Two of these carry the camera tray of a drone and slide fore and aft to trim its balance. Each runs in two rubber grommets with 10 mm bores, 8 mm long, their centres 148 mm apart. The front grommet's centre is the datum.

At the home position the tray's two clamps grip the rail 18 and 82 mm ahead of the datum. Each clamp is 6 mm long and has an M2.5 screw that must stand in the rail from below. From home the slide must go at least 70 mm forward without leaving the rear grommet. A 5.5 mm wide collar, clamped on behind that grommet, sets the end of travel.

The camera weighs 1.5 kg, shared by both rails and centred between the clamps. Landings treble its weight. Keep it light; 600 a year.

The grommets fix the outside at 10 mm, and the slide wants a straight, light, smooth bar. I saw it from phenolic laminate tube with a 1 mm wall.

Length follows from the travel. It needs 87 mm ahead of the front grommet's centre to carry the tray, 148 mm between grommets and 4 mm to the rear grommet's face. Then come 76.5 mm of forward travel, 5.5 mm for the collar and 1 mm to spare: 322 mm.

The worst bending is at the front grommet's face with the slide fully forward. Half of 45 N acts 122.5 mm out, so 22.5 × 122.5 / 58 = 48 MPa, about half of what this class of laminate takes.

Two 2.7 mm holes, 5 and 69 mm from the front end, receive the clamps' M2.5 screws. They go through the lower wall only, so the upper wall, which is in tension, stays whole. Both are drilled in one jig to keep the tray square.

CAD program (FreeCAD, mm):

```python
"""Rail. It runs rearward along x from its front end at x = 0, z up; at home the front grommet's centre is at x = 87."""

import FreeCAD as App
import Part
from FreeCAD import Vector

M25_CLEAR = 2.7
ROD_D = 10
TUBE_WALL = 1
ROD_L = 322
TRAY_Y = -124
TRAY_HANGER_Y = 32


def quad(x, y):
    """A point and its mirror images in both axes."""
    return sorted({(sx * x + 0, sy * y + 0) for sx in (-1, 1) for sy in (-1, 1)})


RAIL_HOLES = [(ROD_L / 2 + TRAY_Y + y, 180, M25_CLEAR, 1) for _, y in quad(0, TRAY_HANGER_Y)]  # for the tray's pin screws
diameter = ROD_D
length = ROD_L
holes = RAIL_HOLES

X = Vector(1, 0, 0)
piece = Part.makeCylinder(diameter / 2, length, Vector(0, 0, 0), X)
piece = piece.cut(Part.makeCylinder(diameter / 2 - TUBE_WALL, length, Vector(0, 0, 0), X))

over = 1  # each drill starts this far outside the tube
for x, turn, hole, walls in holes:
    outward = App.Rotation(X, turn).multVec(Vector(0, 0, 1))
    start = Vector(x, 0, 0) + outward * (diameter / 2 + over)
    piece = piece.cut(Part.makeCylinder(hole / 2, walls * diameter / 2 + over, start, outward * -1))

result = piece
Part.show(result)
```
